Coils are wound directly on a motor's laminated stator. At each end of the stack, one of these keeps the wire off the steel. Heights start at the stack's end.

- Stack: bore 47 mm, outside 90 mm, twelve teeth 7 mm wide, slots from 26 to 38.5 mm radius with 2.4 mm mouths.
- Slot liners, 0.5 mm thick, stand 3 mm out of the slots.
- Coils lie between 26.7 and 37.8 mm radius, with heads 5 mm high. They must not slip into the bore, where a rotor turns.
- One end of the stack has six pegs, 2 mm across and 0.25 mm high, on an 83 mm circle. The same part must fit both ends.
- At the rear, a wiring ring rests at height 11.2 mm, fits round an 83 mm diameter and has a key 2.7 mm wide and 1.8 mm high.
- At the front, resin is poured between this part and a 90 mm bore. At the rear, the part stands in an 87 mm bore.
- Up to 680 V and 155 °C; 6,000 a year.

The part is a former for wire as much as an insulator. PPS with 40 % glass takes 155 °C and stays stiff under winding tension. Slots, bore and teeth all open along the axis, so a plain two-part mould makes it.

A 1.5 mm base repeats the stack's slots, so the liners pass through it. Over each tooth lies a saddle 4.2 mm high. Its edges start to round at 3 mm, where the liner ends, so the wire bends over plastic and not over a steel corner.

A horn at each tooth's tip rises to 10.2 mm, 1 mm above the coil's head, and keeps the turns out of the bore. An outer collar with twelve flats stops them on the other side. Its top at 11.2 mm carries the wiring ring, and a 3 x 2 mm notch takes the key.

Twelve shallow recesses clear the six pegs, so one shape serves both ends. The 86 mm base leaves 2 mm all round for resin at the front, and clears the rear bore by 0.5 mm all round.

The model, in FreeCAD:

```python
"""End insulator."""

import FreeCAD as App
import Part
from FreeCAD import Vector
from math import cos, hypot, radians, sin, tan

skin_draft = 1
teeth = 12
stator_bore = 47
tooth_width, tooth_root, yoke, shoe_tip, slot_mouth, slot_radius = 7, 26, 38.5, 24.5, 2.4, 0.8
lock_circle = 83
lock_d = 2
lock_height = 0.25
liner_cuff = 3
cap_d, cap_base, cap_saddle, cap_height, collar_d = 86, 1.5, 4.2, 11.2, 83
collar_notch = (3, 2)  # clocks the connection ring: width, depth
Z = Vector(0, 0, 1)


def slope(depth, angle):
    return abs(depth) * tan(radians(angle))


half_slot = 180 / teeth


def beside_tooth(along):
    """A point on a tooth's flank, seen from the slot that lies on +X."""
    point = App.Rotation(Z, half_slot).multVec(Vector(along, -tooth_width / 2, 0))
    return point.x, point.y


slot_corners = [(shoe_tip, slot_mouth / 2), beside_tooth(tooth_root), beside_tooth(yoke), (yoke / cos(radians(half_slot)), 0)]


def both_sides(points):
    """Corners with y > 0, the last on the centre line, and their mirror images."""
    return [*points, *[(x, -y) for x, y in points[-2::-1]]]


def outline(points, z):
    """Closed wire through the points at height z."""
    return Part.makePolygon([Vector(x, y, z) for x, y in [*points, points[0]]])


def around(shape, start=0):
    """One copy of the shape per tooth, the first turned by the start angle."""
    return [shape.rotated(Vector(0, 0, 0), Z, start + i * 360 / teeth) for i in range(teeth)]


def slot():
    corners = both_sides([(stator_bore / 2 - 1, slot_mouth / 2), *slot_corners])[::-1]
    shape = Part.Face(outline(corners, 0)).extrude(Vector(0, 0, cap_base))
    upright = [e for e in shape.Edges if e.BoundBox.ZLength > cap_base / 2 and e.CenterOfMass.x > shoe_tip + 0.1]
    return shape.makeFillet(slot_radius, upright)


def yoke_outline(flat, z):
    """Regular polygon with its flats at the given distance from the axis."""
    corner = flat / cos(radians(half_slot))
    angles = [radians(i * 360 / teeth) for i in range(teeth)]
    return outline([(corner * cos(a), corner * sin(a)) for a in angles], z)


def horn_outline(inset, z):
    """Foot of the horn, with every side moved in by the inset."""
    flank = (4.6 - 3.5) / (25.9 - 24.1)
    inner, outer = 24.1 + inset, 25.9 - inset
    inner_y, outer_y = [4.6 - flank * (x - 24.1) - inset * hypot(1, flank) for x in (inner, outer)]
    return outline([(inner, -inner_y), (outer, -outer_y), (outer, outer_y), (inner, inner_y)], z)


lean = slope(cap_height - cap_base, skin_draft)

base = Part.makeCylinder(cap_d / 2, cap_base)
base = base.cut(Part.makeCylinder(stator_bore / 2 + 0.3, cap_base))
base = base.cut(around(slot()))

collar_wall = Part.makeCone(collar_d / 2 + lean, collar_d / 2, cap_height - cap_base, Vector(0, 0, cap_base))
collar_wall = collar_wall.cut(
    Part.makeLoft([yoke_outline(yoke, cap_base), yoke_outline(yoke + lean, cap_height)], True, True)
)
notch_corner = Vector(-collar_notch[0] / 2, -collar_d / 2 - 3, cap_height - collar_notch[1])
collar_wall = collar_wall.cut(Part.makeBox(collar_notch[0], 6, collar_notch[1], notch_corner))

saddle = Part.makeBox(yoke - tooth_root + 2, tooth_width, cap_saddle, Vector(tooth_root - 1, -tooth_width / 2, 0))
saddle = saddle.makeFillet(
    cap_saddle - liner_cuff,
    [e for e in saddle.Edges if e.CenterOfMass.z > cap_saddle - 0.01 and e.BoundBox.XLength > 1],
)
# the horn that keeps the coil out of the bore
horn_height = cap_height - cap_base - 1
horn = Part.makeLoft(
    [horn_outline(0, cap_base), horn_outline(slope(horn_height, skin_draft), cap_base + horn_height)], True, True
)
tooth = saddle.fuse(horn)

cap = base.multiFuse([collar_wall, *around(tooth, half_slot)]).removeSplitter()
lock = Part.makeCylinder(lock_d / 2 + 0.1, lock_height + 0.15, Vector(lock_circle / 2, 0, 0))
cap = cap.cut(around(lock, half_slot))

result = cap.removeSplitter()
Part.show(result)
```
